- The shaft that a player turns to tune one string; twelve per instrument, 4,800 a year.
- Datum: its axis, level with the wheel's axis; plus is toward the button.
- Drives a brass wheel 8.9 mm away: 18 teeth, module 0.6, 20 degree pressure angle, one tooth per turn. It must hold when let go.
- Runs in two brass posts, 4.25 to 6.25 mm either side, with 4.1 mm bores. They slide on from the ends before they are fixed.
- A plate lies 4.5 mm from the axis.
- Two collars, 3.5 mm bore and 3.5 mm long: one outside the minus post, one at +18 mm.
- A plastic button with a 2.99 mm bore, 10 mm deep, starts at +21.5 mm.
- The wheel pushes it toward minus with 57 N, day and night.

To hold the string, the thread has one start on a 7 mm pitch diameter. Its lead angle is 4.9 degrees, so it stays put while friction is above 0.08. The outside diameter, 8.2 mm, clears the plate by 0.4 mm.

It is turned from cold-heading steel, which is soft enough to peen, and nickel-plated. The 4 mm shank runs in the posts. The thread's core ends in a shoulder 5.3 mm across, which takes the 57 N against the minus post: 57 N on 8.9 mm² is 6.4 N/mm².

At the minus end a 3.45 mm spigot passes through the collar and is peened over to 4.5 mm, which keeps the worm from drifting out toward the button. At the other end the shank steps down at +18 mm for the second collar, then to a knurled 3 mm spigot. The knurl passes through the collar and grips the button.

The model, in CadQuery:

```python
"""Worm. One start, right-handed; a gap of the thread lies on +X at Z = 0. The button's spigot is knurled."""

from math import atan2, cos, degrees, pi, radians, tan
import cadquery as cq

MODULE = 0.6
PRESSURE = 20
BACKLASH = 0.06
WORM_PITCH_D = 7
POST_T = 2
POST_X = 5.25
WORM_L, SHANK_D, SHANK_TO, SPIGOT_TO = 8, 4, 18, 30.5
END_PLAY = 0.1
SLIDE_FIT = 0.05
KNURL_D = 3
PEEN_D, PEEN_H, PEEN_STOCK = 4.5, 0.8, 1.2
COLLAR_L = 3.5
COLLAR_BORE = 3.5
LEAD_ANGLE = degrees(atan2(MODULE, WORM_PITCH_D))
LEAD = round(pi * MODULE / cos(radians(LEAD_ANGLE)), 2)
WORM_D = WORM_PITCH_D + 2 * MODULE
SPIGOT_D = COLLAR_BORE - SLIDE_FIT
WORM_ROOT = WORM_PITCH_D / 2 - 1.25 * MODULE
JOURNAL_TO = POST_X + POST_T / 2 + END_PLAY


def turned(profile):
    """The section through a turned piece, from its (radius, z) corners."""
    return cq.Workplane("XZ").polyline(profile).close()


def worm_profile(peened):
    root, end, step = WORM_ROOT, -JOURNAL_TO - COLLAR_L, SHANK_TO + COLLAR_L - 0.5
    tip = [(0, end - PEEN_H), (PEEN_D / 2 - 0.5, end - PEEN_H), (PEEN_D / 2, end - PEEN_H + 0.5), (PEEN_D / 2, end), (SPIGOT_D / 2, end)]
    stock = [(0, end - PEEN_STOCK), (SPIGOT_D / 2, end - PEEN_STOCK)]
    flank = WORM_L / 2 - (WORM_D / 2 - root) * tan(radians(30))
    return (tip if peened else stock) + [
        (SPIGOT_D / 2, -JOURNAL_TO), (SHANK_D / 2, -JOURNAL_TO), (SHANK_D / 2, -WORM_L / 2), (root - 0.1, -WORM_L / 2), (WORM_D / 2, -flank),
        (WORM_D / 2, flank), (root - 0.1, WORM_L / 2), (SHANK_D / 2, WORM_L / 2), (SHANK_D / 2, SHANK_TO), (SPIGOT_D / 2, SHANK_TO),
        (SPIGOT_D / 2, step), (KNURL_D / 2, step), (KNURL_D / 2, SPIGOT_TO - 0.3), (KNURL_D / 2 - 0.3, SPIGOT_TO), (0, SPIGOT_TO)]


def worm_gap(radius):
    return LEAD / 2 + BACKLASH + 2 * (radius - WORM_PITCH_D / 2) * tan(radians(PRESSURE))


peened = True

root, over = WORM_ROOT, WORM_D / 2 + 0.2
gap = turned([(root, -worm_gap(root) / 2), (over, -worm_gap(over) / 2), (over, worm_gap(over) / 2), (root, worm_gap(root) / 2)])
one_turn = cq.Wire.makeHelix(LEAD, LEAD, WORM_PITCH_D / 2).Edges()[0]
helix = cq.Wire.assembleEdges([one_turn.moved(cq.Location((0, 0, n * LEAD))) for n in range(6)])
groove = gap.sweep(helix, isFrenet=True, transition="transformed", clean=False).translate((0, 0, -3 * LEAD))

worm = turned(worm_profile(peened)).revolve(360, (0, 0, 0), (0, 1, 0))
result = worm.cut(groove, clean=False)
```
